Close the top of a sheet-steel electrical box on a machine that is hosed down; 150 a year. Take x forward from the box's rear face and y across from its near side.

The walls are 2 thick, with outside corners of 4 radius; in the step's inner corner their outer face has a radius of 2. The box is 464 wide. It is 168 deep up to y 186 and 98 deep from there on. The rear is open for a door, whose gasket also seals on the top's rear edge. A hood passes 20.5 above the walls' upper edge.

A webbing strap that checks the open door ends under the top, at x 22, y 164, on an M5 fixing. Someone who leans on the open door's edge with 100 N puts about 480 N on the strap. Nearly all of that is level and about an eighth acts downward.

The top is a flat plate with the walls' own outline, including the step, and 4 mm corners to match their outside bends. In the step's inner corner it overhangs the walls by 0.8 mm, a small ledge that the weld fills. It lies on the walls' upper edges and is welded along them, which keeps water out there. Its rear edge spans the doorway, where the door's gasket presses on it.

The strap decides the thickness. An M5 stud is pressed into a 5 mm hole at x 22, y 164 and points down into the box. At 2 mm, like the walls, the level pull would press on the hole with 480 / (5 × 2) = 48 MPa and could work the stud loose. At 4 mm the pressure is 24 MPa and the stud has twice the length of grip. The plate still ends 16.5 below the hood.

Pickled S235 sheet, since cold-rolled DC01 is normally supplied only up to 3 mm, is laser-cut in one operation, with no bends. It welds easily to the walls and is powder-coated with them.

The part in build123d (millimetres):

```python
"""Box top. The box's rear face is at x = -498, its near side at y = -232, and the plate's underside at z = 0."""

from build123d import *

BOX_X = (-498, -330)
BOX_HALF = 232
BOX_T = 2
STEP_X, STEP_Y = -400, -46  # beyond this y the box's front wall steps back to this x
BOX_TOP_T = 4  # the top takes the pull of the door's strap
STRAP_Y = -68
STRAP_TOP_X = -476


def outline(points, plane=Plane.XY, corner=0):
    """A closed polygon, its corners rounded."""
    if sum(a[0] * b[1] - b[0] * a[1] for a, b in zip(points, points[1:] + points[:1])) < 0:
        points = points[::-1]
    with BuildSketch(plane) as sketch:
        Polygon(*points, align=None)
        if corner:
            fillet(sketch.vertices(), corner)
    return sketch.sketch


BOX_PLAN = [(BOX_X[0], -BOX_HALF), (BOX_X[1], -BOX_HALF), (BOX_X[1], STEP_Y), (STEP_X, STEP_Y), (STEP_X, BOX_HALF), (BOX_X[0], BOX_HALF)]

with BuildPart() as top:
    extrude(outline(BOX_PLAN, corner=2 * BOX_T), BOX_TOP_T)
    with Locations((STRAP_TOP_X, STRAP_Y)):
        Hole(5 / 2)

result = top.part
```
